A tracked robot has a flat belly of 2 mm steel sheet between two hull sides. Two stiffeners under it keep the sheet from sagging below batteries and motor controllers. Both are to be the same piece; design for the front one.

- Span: 844 mm between the inner faces of the hull sides, all of it flat sheet.
- Load on the front one: half of two 21 kg packs, which stand 140 mm to either side of the middle. Allow for shocks of 3 g.
- The belly lies 235 mm above ground, and 170 mm must stay free.
- A junction box stands on the sheet at the middle of the span, on two M6 studs pressed in flush from below. They lie 32 mm before and 72 mm behind the middle line of the front stiffener.
- The robot weighs 350 kg and drives over stones and stumps, which slide along the belly from front to rear and back. Nothing may catch on them.
- Mud and water outside; the sheet must stay tight.
- 200 a year.

A stone that slides along the belly must ride over the stiffener, so I fold it as a V with 45° flanks instead of using a square tube. It is 4 mm S355, laser-cut and bent once, about 66 mm wide and 32 mm deep. That leaves 203 mm above ground.

The V is open toward the sheet, which closes it into a box when both edges are welded all round. The welds fill the notch between the square-cut edges and the sheet, 2.8 mm high, so that no stone catches there. Each pack puts 103 N on it per g, 282 mm from the hull side: 29 N m. With a 60 mm strip of the belly as its upper flange, the section sees about 11 MPa per g, so some 32 MPa at 3 g, and sags 0.2 mm at rest. It runs the full 844 mm, so that its ends can be welded to the hull sides.

The thickness comes from a stump that the robot hangs on. The whole 350 kg at the middle of the span makes 725 N m. In 1.5 mm S235, which would do for the packs, that is some 630 MPa, and S235 yields at 235 MPa. In 4 mm S355 it is about 270 MPa, three quarters of the yield point. For that, the rib weighs 2.3 kg instead of 0.85 kg.

With the junction box where the brief has it, the front weld would run over the head of its front stud, where the heat can loosen the stud and open a leak. I ask the box's designer to move it 20 mm forward, together with its studs in the belly, so that both studs stand 52 mm from the ridge, clear of the welds. The front rib must not be welded on before that.

The part in CadQuery (millimetres):

```python
"""Floor rib. Welded all round under the belly, from side to side; its flanks ride over stones."""

import math

import cadquery as cq

HULL_X = 425
HULL_T = 3
FLOOR_RIB = (60, 30)
FLOOR_RIB_T = 4  # S355: the whole robot can hang on a stump at mid-span

HULL_IN = HULL_X - HULL_T

wide, deep = FLOOR_RIB
flank = math.hypot(wide / 2, deep)
end_y = wide / 2 + FLOOR_RIB_T * deep / flank
end_z = -FLOOR_RIB_T * (wide / 2) / flank
tip_z = -deep - FLOOR_RIB_T * flank / (wide / 2)

rib = (
    cq.Workplane("YZ")
    .polyline([
        (wide / 2, 0), (0, -deep), (-wide / 2, 0),
        (-end_y, end_z), (0, tip_z), (end_y, end_z),
    ])
    .close()
    .extrude(HULL_IN, both=True)
    .edges(cq.selectors.NearestToPointSelector((0, 0, -deep)))
    .fillet(FLOOR_RIB_T)
    .edges("|X").edges("<Z")
    .fillet(2 * FLOOR_RIB_T)
)

result = rib
```
